Fingers and grit must be kept out of a tool arm's moving links and the spring between them. Your piece is the middle of a soft cover that goes round both links. 240 a year, two per arm.

Measure along the arm from the links' rear pivots. The cover's other pieces are sewn on at 30 and 226 mm. At those seams they are 108 mm wide and 150 mm high inside, with 25 mm corner radii. The links are 77 mm wide, and 146 mm over their backs when level. They swing 55 degrees either way, and the lower one slides lengthwise against the upper as they do. The cover hangs on a 2 mm hook-and-loop tape on the upper link's back.

It must come off without dismantling the arm. Underneath, at the front, an upright pin swings up toward it and needs a gap 28 mm wide and 70 mm long.

To come off a closed linkage, the cover has to open along its length. I cut one flat strip of 3 mm padded cloth and close it underneath with hook-and-loop, where the seam is out of sight and sheds dirt.

The strip is 196 mm wide, from seam to seam. Its length follows the path round the links: four corners of 25 mm radius, two 100 mm sides, 58 mm across the top and 28.5 mm for each half below. At the middle of the cloth that adds up to 481.5 mm, with a 1 mm gap where the edges meet.

Each free edge has a notch 13.5 mm deep and 70 mm long at its front end. Closed, the two notches make the 28 mm gap for the swinging pin. Their inner corners are rounded by 6 mm against tearing.

Left open, that gap would let a finger or grit through to the lower link. So each notch has a lip of 2 mm cloth-faced neoprene, 34 mm wide and 69 mm long, sewn on outside with 10 mm of its width along the notch's long edge. Thinner stretch cloth, held by one edge, would hang down and leave the gap open. The lips overlap by 20 mm and the pin pushes them aside. They end 1 mm short of the notches' inner ends, so that they swing in without catching there. They turn away grit and a straying finger, but not one that is pushed in.

The cloth is fixed only to the upper link. The lower one can slide inside without dragging it. A computer-guided oscillating knife needs no die and handles the notches in the same pass. A laser would too, but the padding is neoprene, which gives off toxic hydrogen chloride when it burns.

CAD program (FreeCAD, mm):

```python
"""Sleeve wrap, closed: x across the arm from one free edge, y rearward from a point 128 mm ahead of the links' rear pivots, z up from the underside's outer face."""

import FreeCAD as App
import Part
from FreeCAD import Vector

PIVOT_Z = 38
LINK_BACK = 35
SLEEVE_T, SLEEVE_HALF, SLEEVE_R, SLEEVE_SEAMS, SLEEVE_GAP = 3, 54, 25, (30, 226), 1
TAPE_T = 2
SLEEVE_TOP = PIVOT_Z + LINK_BACK + TAPE_T
SLEEVE_L = SLEEVE_SEAMS[1] - SLEEVE_SEAMS[0]
SPIGOT_GAP = 28
SPIGOT_GAP_L = 70
LIP_T, LIP_W, LIP_L, LIP_SEAM = 2, 34, 69, 10  # the lips end short of the notches' inner ends, to swing in freely


def rounded_box(size, corner, axis, radius):
    """A box with its four edges along the axis rounded."""
    box = Part.makeBox(*size, corner)
    edges = [e for e in box.Edges if abs((e.Vertexes[1].Point - e.Vertexes[0].Point).dot(axis)) > 1e-6]
    return box.makeFillet(radius, edges)


def sleeve_wrap():
    """From the gap under the links, round them, and back to it."""
    middle, front = -SLEEVE_GAP / 2, -SLEEVE_L / 2
    half = SLEEVE_HALF + SLEEVE_T
    along = Vector(0, 1, 0)
    outer = rounded_box(
        (2 * half, SLEEVE_L, 2 * (SLEEVE_TOP + SLEEVE_T)),
        Vector(middle - half, front, 0), along, SLEEVE_R + SLEEVE_T)
    inner = rounded_box(
        (2 * SLEEVE_HALF, SLEEVE_L + 2, 2 * SLEEVE_TOP),
        Vector(middle - SLEEVE_HALF, front - 1, SLEEVE_T), along, SLEEVE_R)
    gap = Part.makeBox(SLEEVE_GAP, SLEEVE_L + 2, SLEEVE_T + 2, Vector(-SLEEVE_GAP, front - 1, -1))
    notch = rounded_box(
        (SPIGOT_GAP, 2 * SPIGOT_GAP_L, SLEEVE_T + 2),
        Vector(middle - SPIGOT_GAP / 2, front - SPIGOT_GAP_L, -1), Vector(0, 0, 1), 6)
    return outer.cut(inner).cut(gap).cut(notch)


def with_lips(wrap):
    """A lip sewn on outside along each notch; the second steps down to lie under the first, drawn 0.1 clear of it."""
    edge, seam, under = SPIGOT_GAP / 2, SPIGOT_GAP / 2 + LIP_SEAM, -LIP_T - 0.1
    tip = LIP_W - seam  # so far each lip reaches past the middle of the gap
    first = [(-tip, -LIP_T), (seam, -LIP_T), (seam, 0), (-tip, 0)]
    second = [(-seam, -LIP_T), (1 - edge, -LIP_T), (-tip, under - LIP_T), (tip, under - LIP_T),
              (tip, under), (-tip, under), (1 - edge, 0), (-seam, 0)]
    lips = []
    for lip in (first, second):
        points = [Vector(x - SLEEVE_GAP / 2, -SLEEVE_L / 2, z) for x, z in lip]
        face = Part.Face(Part.makePolygon(points + points[:1]))
        lips.append(face.extrude(Vector(0, LIP_L, 0)))
    return wrap.multiFuse(lips).removeSplitter()


result = with_lips(sleeve_wrap())
Part.show(result)
```
